Each trailing arm of a light electric vehicle's rear axle ends in an eye that holds a rubber bush. All sizes are from the bush's axis.

- Hold a press-in bush, 50 outside, over a length of 40.
- Join the arm's end plate, 40 × 40 and 5 thick, which stands square to the arm. The arm's length is cut to suit the eye.
- Turn in a fork whose cheeks are 51 apart and whose back wall stands 37 from the axis. The arm swings 5° each way and rolls by 1.6°.
- Carry 2 kN in any direction across the axis. That covers braking and bumps together.
- Stay sound in road spray and salt.

The yearly need is 300.

A plain ring does this job, so I saw it from steel tube: 60 outside, 50 bore, 40 long. S235 welds readily to the arm's end plate.

The wall is the only real choice. Taken as a free ring under a point load, 2 kN gives 0.318 × 2,000 N × 27.5 mm = 17.5 N m. On a section 40 × 5 that is 105 MPa, against a yield of 235. That holds for a load along the arm. A load square to the arm, as from a bump, also bends the ring about its weld to the end plate: 0.59 × 2,000 N × 27.5 mm = 32.5 N m, or 195 MPa. The worst case is a push about 20° off square, toward the arm: 0.65 × 2,000 N × 27.5 mm = 35.8 N m, or 215 MPa. That is still under yield, by 20 MPa. A 3 mm wall would reach 281 MPa even with the load along the arm.

At 60 outside, the ring clears the fork's back wall by 7 mm. Its 40 mm length leaves 5.5 mm to each cheek, enough for the axle's roll. The bush is pressed in after welding and coating.

The model, in CadQuery:

```python
"""Trailing eye."""

import cadquery as cq

TRAIL_EYE_D, TRAIL_EYE_W, TRAIL_BUSH_D = 60, 40, 50

outside = TRAIL_EYE_D
bore = TRAIL_BUSH_D
t = TRAIL_EYE_W

result = cq.Workplane("XY").circle(outside / 2).circle(bore / 2).extrude(t)
```
